A 200 g camera with a male C-mount thread (1 inch, 32 threads per inch, 5 mm long) looks down a square tube on a laser welding head. It must be set upright after it is screwed tight, and come off without opening the optics. The tube's top has a 32 mm seat, 12.5 mm deep. Two M4 set screws point inwards, 5 mm below the top and 90° apart. Design the adapter between camera and tube; the camera's foot should end up tight on the tube's top face, with a clear view of at least 24 mm. Volume is 300 a year.

A thread alone stops at a random angle, so the camera is first screwed into this ring on the bench, and the ring then turns freely in the tube until the picture is upright.

The outside is 31.96 mm for the lowest 3 mm, which centres it in the seat. Above that it narrows by 1.5 mm in radius over 5 mm. The set screws press on this slope and push the ring down as well as sideways, which helps to draw the camera's foot onto the tube. The slope is only 17° off the axis, so this overcomes friction at the screws' tips and the seat's far wall only up to a coefficient of about 0.17, and dry metal often has more. Press the camera down onto the tube by hand while the screws are tightened. The ring is 12 mm high in a 12.5 mm seat, so it can't touch bottom first.

The C-mount thread is 7 mm deep for the camera's 5 mm, and the bore below it is 24.75 mm. At the narrow neck the wall is still about 1.8 mm.

It is turned from 303 stainless: it cuts cleanly, takes the screws' tips better than aluminium and needs no coating on a fine thread.

CAD program (CadQuery, mm):

```python
"""Camera ring."""

import cadquery as cq

LEAD = 0.5  # lead-in chamfer of seats and spigots
SLIP = 0.04  # a spigot is this much under its seat

C_MOUNT = 25.4
CAMERA_BORE = 24.75
CAMERA_SEAT = (32, 12)
DOVETAIL_LAND = 3
DOVETAIL = (1.5, 5)


def dovetail_r(z):
    return (CAMERA_SEAT[0] - SLIP) / 2 - DOVETAIL[0] * (z + CAMERA_SEAT[1] - DOVETAIL_LAND) / DOVETAIL[1]


DOVETAIL_ENDS = (DOVETAIL_LAND - CAMERA_SEAT[1], DOVETAIL_LAND + DOVETAIL[1] - CAMERA_SEAT[1])
CAMERA_RING = [
    ((CAMERA_SEAT[0] - SLIP) / 2 - LEAD, -CAMERA_SEAT[1]),
    ((CAMERA_SEAT[0] - SLIP) / 2, LEAD - CAMERA_SEAT[1]),
    *((dovetail_r(z), z) for z in DOVETAIL_ENDS),
    (dovetail_r(DOVETAIL_ENDS[1]), 0),
    (CAMERA_BORE / 2, 0),
    (CAMERA_BORE / 2, -CAMERA_SEAT[1]),
]
CAMERA_THREAD = 7

ring = (
    cq.Workplane("XZ")
    .polyline(CAMERA_RING)
    .close()
    .revolve(360, (0, 0), (0, 1))
    .faces(">Z")
    .workplane(origin=(0, 0, 0))
    .hole(C_MOUNT, CAMERA_THREAD)
)

result = ring
```
